A carriage hangs under a 200 mm square hollow girder and drives itself along by a gear on a rack. Please design what holds the rack to the girder. Measure down from the girder's underside, back from its front face, and lengthwise from the middle of the rack run.

Five racks, 24 x 24 and 1,000 mm long, stand end to end with their teeth down. Their backs lie 13 mm down, and their rear faces, which need the support, 42 mm back. The holes are 21 mm down, 40 in all at an even 125 mm pitch. They take M6 x 30 screws from the front, with 17 mm of rack under each head.

The carriage's front plate travels past behind the rack, and its top edge is 36 mm down. The gear pushes along the rack with up to 1.8 kN. The girder bends a little in welding. One per machine, 30 a year. Grinding is possible over the full length, milling only to 1.5 m.

The rack needs a flat upright face 5 m long under a tube that is not straight. A bar set on edge gives it: 30 mm high, 5,000 mm long, its upper edge welded to the girder's underside.

Its lower edge ends 30 mm down, 6 mm above the passing plate. The screws sit 21 mm down, so the row of 40 M6 holes lies 6 mm below the bar's middle, with 9 mm from hole centre to lower edge.

Each screw reaches 30 - 17 = 13 mm past the rack, about twice its diameter, and the 19.5 mm bar takes all of that.

Bright flat bar in S235 comes nearly true and welds well. It is stitch-welded, the girder is straightened, and 0.5 mm is ground off the face. The holes are tapped last, so that they stay in line.

The part in FreeCAD (millimetres):

```python
"""Girder rack seat, drawn lying down: the face for the racks is z = 0, 42 behind the girder's front, and z runs back.
y = 0 is the bar's middle, 15 below the girder's underside, and y points down."""

import FreeCAD as App
import Part
from FreeCAD import Vector


def row(pitch, count, middle=0):
    return [middle + (k - (count - 1) / 2) * pitch for k in range(count)]


RAIL_30 = dict(w=28, h=26, waist=20.5, pitch=80, screw=8, head=14, sink=12, top=45, gap=6, block_w=60, block_l=97.4, steel_l=70, holes=40, deep=10)
RACK_L = 1000
RACK_COUNT = 5
RACK_HOLE_PITCH = 125
RACK_HOLE_UP = 8
RACK_HOLES = row(RACK_HOLE_PITCH, RACK_L // RACK_HOLE_PITCH)
RACK_RUN_HOLES = row(RACK_HOLE_PITCH, RACK_COUNT * len(RACK_HOLES))
POST = 200
FLANGE_Z = 2000
FLANGE_T = 15
RUNWAY_LOW = FLANGE_Z + FLANGE_T
RUNWAY_TOP = RUNWAY_LOW + 2 * POST
GROUND = 0.5  # seats and girder feet lose this after welding and straightening; they are ground, as no mill is as long
SEAT_T = 20 - GROUND
TRUCK_T = 20
TRUCK_Z = RUNWAY_TOP + SEAT_T + RAIL_30["top"]
FOOT_T = 20 - GROUND
GIRDER_Z = TRUCK_Z + TRUCK_T + FOOT_T
Y_RACK_BACK = GIRDER_Z - 13
Y_RACK_SEAT_H = 30
Y_RACK_SEAT_HOLE = GIRDER_Z - Y_RACK_BACK + RACK_HOLE_UP - Y_RACK_SEAT_H / 2


w = Y_RACK_SEAT_H
t = SEAT_T
length = RACK_COUNT * RACK_L
places = RACK_RUN_HOLES
thread = 6
y = Y_RACK_SEAT_HOLE

bar = Part.makeBox(length, w, t, Vector(-length / 2, -w / 2, 0))
holes = [Part.makeCylinder(thread / 2, t + 2, Vector(x, y, -1)) for x in places]

result = bar.cut(holes)
Part.show(result)
```
